Two round plates are held together by four M8 screws with a tube clamped between them. The screws stand outside the tube and would tip the plates over its edge. A spacer round each screw has to prevent this.

- Tube: 32 mm long, made to ±0.015 mm, 222 mm outside.
- Screws: on a 248 mm circle, 17.5 kN each. The plates have 274 mm rims.
- The tube must always be clamped first; the spacer bears only after that.
- Room: 26 mm across, between tube and rim.
- Coolant mist.
- 4,800 a year.

Length is what matters on this spacer. If it were as long as the tube, tolerances could leave the tube loose. It is therefore 31.95 mm, held to ±0.015 mm with the nickel on, so a gap of 0.02 to 0.08 mm remains until the screw pulls the plates down onto it.

An outside of 20 mm leaves 3 mm to the tube and to the plates' rim. The 9 mm bore passes the M8 screw freely. After the 0.5 mm chamfers each end bears on about 220 mm², so even the screw's full 17.5 kN gives only 80 MPa.

Free-cutting steel is strong enough for that and suits turning from bar at 4,800 a year. Nickel plating keeps the coolant mist off it.

CAD program (FreeCAD, mm):

```python
"""Post."""

import FreeCAD as App
import Part
from FreeCAD import Vector

EDGE = 0.5
PLATE_GAP = 32
TUBE_L = PLATE_GAP
POST_D, POST_L = 20, TUBE_L - 0.05  # the screws clamp the tube, then seat the posts
SCREW_HOLE = 9


def ring(inner, outer, z, height):
    """A plain ring, from height z up."""
    base = Vector(0, 0, z)
    return Part.makeCylinder(outer / 2, height, base).cut(Part.makeCylinder(inner / 2, height, base))


def rims(body, d, z):
    """The circular edges of diameter d at height z."""
    return [
        e
        for e in body.Edges
        if isinstance(e.Curve, Part.Circle) and abs(2 * e.Curve.Radius - d) < 0.01 and abs(e.Curve.Center.z - z) < 0.01
    ]


post = ring(SCREW_HOLE, POST_D, 0, POST_L)
post = post.makeChamfer(EDGE, rims(post, POST_D, 0) + rims(post, POST_D, POST_L))

result = post
Part.show(result)
```
